In a welding robot's wrist a small shaft takes a belt pulley's torque through the fork's cheek to a bevel pinion. It carries up to 2 N m in both directions, at about 1,000 rpm.

Count z outward from the cheek's outer face. Two 688 bearings (8 × 16 × 5) sit at z = −9 to −4 and 0.5 to 5.5, tight on the shaft, with an 8 mm lip seal between them. The pulley has an 8 mm bore and a keyway for a 3 × 3 × 10 key, and lies from z = 6 to 19. A 0.5 shim parts it from the outer bearing. The pinion has a 6 mm bore from −21.7 to −10.5, and its teeth reach to −22.6. A 2 mm pin crosses its hub at z = −13.5. A second 0.5 shim, behind the hub, sets the mesh and needs a shoulder at z = −10. All of it must go on from the two ends. 400 a year.

Everything is threaded on from the ends, so the shaft steps down both ways from one collar. The collar is 10.4 across and 1 mm long, from z = −10 to −9. The pinion's shim bears on one side of it and the inner bearing on the other.

I turn the shaft on a centre from C45. The middle is ground to 8.005, for the tight bearings and the seal's lip. The pulley's end is 7.98, so the bearings slide over it to their seats. The pinion's end is 5.98.

The pulley drives by a keyseat centred at z = 13. On the thin end a keyseat would take too much metal, so a 2 mm cross pin drives the pinion. Its shear stress is 2,000 / 5.98 / 3.14 = 107 MPa at peak. Keyseat and pin hole are cut in one set-up, and the hole is reamed again with the pinion once its shim is chosen.

The model, in CadQuery:

```python
"""Bevel shaft."""

import math
import cadquery as cq

TWIST_OFFSET = 30  # axis 5 to axis 6
TWIST_GEARS = (0.8, 17, 102)


def centres(gears):
    return gears[0] * (gears[1] + gears[2]) / 2


FORK_HALF = 70
PINION_AXIS = (-math.sqrt(centres(TWIST_GEARS) ** 2 - TWIST_OFFSET ** 2), 0)
KEY, KEY_LENGTH, KEY_FLOOR = 3, 10, 2.2  # the keys of the wrist's 8 mm shafts, of the motors' size: P9 in the shaft, JS9 in the hub, with a set screw on top
PULLEY_SHOULDER = 6
PULLEY_KEY = 13
PINION_PIN = 19.5
SMALL_SEAT = 8.005  # k5, for a 688 bearing
SHIM = 0.5  # behind each bevel gear, chosen in steps of 0.02
CARRIER_END = PULLEY_SHOULDER - SHIM  # a shim keeps the pulley off the bearing's outer ring
LEAD = 0.3

# (diameter, z), with a lead-in chamfer on each open edge
profile = [
    (0, -22),
    (5.98 - 2 * LEAD, -22),
    (5.98, -22 + LEAD),
    (5.98, -10),
    (10.4 - 2 * LEAD, -10),
    (10.4, -10 + LEAD),
    (10.4, -9 - LEAD),
    (10.4 - 2 * LEAD, -9),
    (SMALL_SEAT, -9),
    (SMALL_SEAT, CARRIER_END),
    (7.98, CARRIER_END),
    (7.98, 19.5 - LEAD),
    (7.98 - 2 * LEAD, 19.5),
    (0, 19.5),
]
shaft = (
    cq.Workplane("XZ")
    .polyline([(d / 2, z) for d, z in profile])
    .close()
    .revolve(360, (0, 0), (0, 1))
)

keyseat = (
    cq.Workplane("YZ", origin=(KEY_FLOOR, 0, PULLEY_KEY))
    .slot2D(KEY_LENGTH, KEY, 90)
    .extrude(2.2)
)

# reamed again with its pinion, once the shim is chosen
cross_pin = (
    cq.Workplane("YZ", origin=(0, 0, PINION_PIN - PINION_AXIS[0] - FORK_HALF))
    .circle(2 / 2)
    .extrude(8, both=True)
)

result = shaft.cut(keyseat).cut(cross_pin)
```
